A carbon propeller with a hub 34 mm across and 9 mm thick sits on top of a motor, held by four M3 cap screws on a 20 mm circle, each tightened to about 1.5 kN, and this part goes between the screw heads and the hub so that they don't crush it. At full power the propeller pulls upward with 75 N and takes 2.5 N m at 3,500 rpm, outdoors and in rain; the motor's 10 mm pilot ends 3 mm below the hub's top face. An aircraft has four propellers and 300 aircraft are built a year, so 1,200 are needed.

A 5.5 mm screw head on a 3.2 mm hole bears on about 16 mm², so 1.5 kN would press on the carbon with some 95 MPa. A plate that joins all four heads spreads the force.

I cut a 30 mm disc from 1.9 mm 6061-T6 by laser and anodise it against rain. Outside the pilot's 10 mm bore, about 590 mm² of it rests on the hub, so the four screws' 6 kN averages 10 MPa. It isn't spread evenly: through 1.9 mm of plate each head's force widens at about 30° from 5.5 mm to 7.7 mm across, some 37 mm² round the hole, so the carbon there bears about 40 MPa. That is still less than half of the 95 MPa under bare heads. It stays 2 mm inside the hub's edge.

The four holes are 3.4 mm, free for M3, on the 20 mm circle. There is a 6 mm hole in the middle. The pilot centres the propeller from below, so this disc needs no fit of its own. It is symmetrical and can go on either way up.

The part in CadQuery (millimetres):

```python
"""Propeller cover."""

import math
import cadquery as cq

M3_FREE = 3.4
PROP_PCD = 20
PROP_COVER = (30, 1.9)


def corners(x, y):
    return [(x, y), (-x, y), (-x, -y), (x, -y)]


def on_circle(d):
    return corners(*[d / 2 * math.cos(math.radians(45))] * 2)


cover = (
    cq.Workplane("XY")
    .circle(PROP_COVER[0] / 2)
    .circle(3)
    .pushPoints(on_circle(PROP_PCD))
    .circle(M3_FREE / 2)
    .extrude(PROP_COVER[1])
)

result = cover
```
